- It joins a servo's first wheel to the next stage, and both turn together on a fixed, hardened steel pin of 2 mm h6.
- Datum: the bronze thrust face on which its lower end stands.
- Its own wheel is brass, 0.9 mm thick, and lies from 0 to 0.9 mm. It must run true and never slip.
- It drives a brass wheel with 45 teeth, module 0.3, 20° pressure angle, profile shift −0.5, on an axis 8.4 mm away. Those teeth lie from 1.3 to 2.6 mm and can rise by 0.15 mm.
- Another gear on the same pin stands on its upper end, at 2.9 mm.
- Load at stall: 22 mN m in, 13 N at the driven teeth. Speed up to 4,500 rpm, greased.
- 10,000 a year.

With only 13 N on its teeth, this pinion doesn't need hardened steel. Phosphor bronze is strong enough and can run straight on the steel pin, which saves a separate bush. There would be little room for one: 8.4 mm centres leave 11 teeth with a 2.85 mm root, just 0.41 mm outside the bore.

It is turned and hobbed over its full length. At the lower 0.9 mm the teeth are turned down to 3.5 mm, and there they press into a matching toothed hole in the wheel. The teeth carry the torque, and the step above them sets the wheel's height.

Pressing can close the bore, so it is drilled small and reamed to 2.03 mm afterwards. The reamer follows the drilled hole and can't true the gear, so that hole is drilled in the same chucking in which the blank is turned, and the teeth are hobbed true to it. The wheel's teeth must be just as true to its toothed hole. A 0.1 mm chamfer at the lower end helps it onto the pin. A profile shift of +0.5 thickens the tooth roots.

CAD program (build123d, mm):

```python
"""First pinion."""

import math
from build123d import *

LEAD_IN = 0.3
FLOAT = 0.15  # end play of what lies between two shells
MESH_2 = (0.3, 11, 45, 0.5, 0.04)
PRESSURE_ANGLE = 20
ADDENDUM, DEDENDUM, ROOT_ROUND = 0.95, 1.25, 0.25  # in modules: the tips are turned short, for a wider land and more room in the roots
PINION_BACKLASH = 0.01  # the wheel takes the rest


def pinion_of(mesh):
    return mesh[0], mesh[1], mesh[3], PINION_BACKLASH


def tip_d(gear):
    module, teeth, shift, _ = gear
    return module * (teeth + 2 * (shift + ADDENDUM))


def root_d(gear):
    module, teeth, shift, _ = gear
    return module * (teeth + 2 * (shift - DEDENDUM))


PIN_BORE = 2.03
BUSH_PROUD = 0.1
BREAK = 0.1
FIRST_Z = 18.6
FIRST_FACE = 0.9
SECOND_FACE = 1.3
STEP = FLOAT + 0.25  # from one gear up to the next that passes over it: 0.25 is left when the lower has used all its end play
FIRST_STUB = 3.5
SECOND_WHEEL_Z = FIRST_Z + FIRST_FACE + STEP
THIRD_Z = SECOND_WHEEL_Z + SECOND_FACE + STEP
GEAR_BUSH_Z = THIRD_Z - BUSH_PROUD  # its end stands on the first pinion


def toothed(gear, thinner=0):
    """An involute gear's outline with round roots, and a tooth on +x."""
    module, teeth, shift, backlash = gear
    alpha = math.radians(PRESSURE_ANGLE)
    base, root, tip = module * teeth / 2 * math.cos(alpha), root_d(gear) / 2, tip_d(gear) / 2
    thick = module * (math.pi / 2 + 2 * shift * math.tan(alpha)) - backlash - thinner
    heel = root + ROOT_ROUND * module
    foot = max(base, heel)

    def point(r, side, tooth):
        roll = math.acos(min(base / r, 1))
        half = thick / (module * teeth) + math.tan(alpha) - alpha - math.tan(roll) + roll
        turn = 2 * math.pi * tooth / teeth + side * half
        return r * math.cos(turn), r * math.sin(turn)

    edges = []
    for k in range(teeth):
        for side in (-1, 1):
            edges.append(Edge.make_three_point_arc(*(point(r, side, k) for r in (foot, (foot + tip) / 2, tip))))
            if foot > heel:
                edges.append(Edge.make_line(point(heel, side, k), point(foot, side, k)))
        edges.append(Edge.make_three_point_arc(point(tip, -1, k), point(tip, 0, k), point(tip, 1, k)))
        edges.append(Edge.make_three_point_arc(point(heel, 1, k), point(root, 0, k + 0.5), point(heel, -1, k + 1)))
    return Face(Wire(edges))


def half_section(points):
    """A turned outline of (diameter, z) points, to be revolved about z."""
    with BuildSketch(Plane.XZ) as section:
        with BuildLine():
            Polyline([(d / 2, z) for d, z in points], close=True)
        make_face()
    return section.sketch


def lead_in(x, y, z, d, way, size=LEAD_IN):
    """The cone that chamfers the mouth of a hole which runs from z in that way (1 up, -1 down)."""
    return Solid.make_cone(d / 2 + size, d / 2, size, Plane((x, y, z), z_dir=(0, 0, way)))


def pinion_blank(gear, bore, stub, length, stub_l):
    """Its stub is at the bottom."""
    tip = tip_d(gear)
    return [(bore, 0), (stub - 2 * BREAK, 0), (stub, BREAK), (stub, stub_l), (tip, stub_l), (tip, length - BREAK), (tip - 2 * BREAK, length), (bore, length)]


FIRST_PINION = pinion_blank(pinion_of(MESH_2), PIN_BORE, FIRST_STUB, GEAR_BUSH_Z - FIRST_Z, FIRST_FACE)


def pinion(blank, gear):
    with BuildPart() as part:
        revolve(half_section(blank), Axis.Z)
        extrude(toothed(gear), blank[-1][1], dir=(0, 0, 1), mode=Mode.INTERSECT)
    return part.part


with BuildPart() as gear:
    add(pinion(FIRST_PINION, pinion_of(MESH_2)))
    add(lead_in(0, 0, 0, PIN_BORE, 1, BREAK), mode=Mode.SUBTRACT)

result = gear.part
```
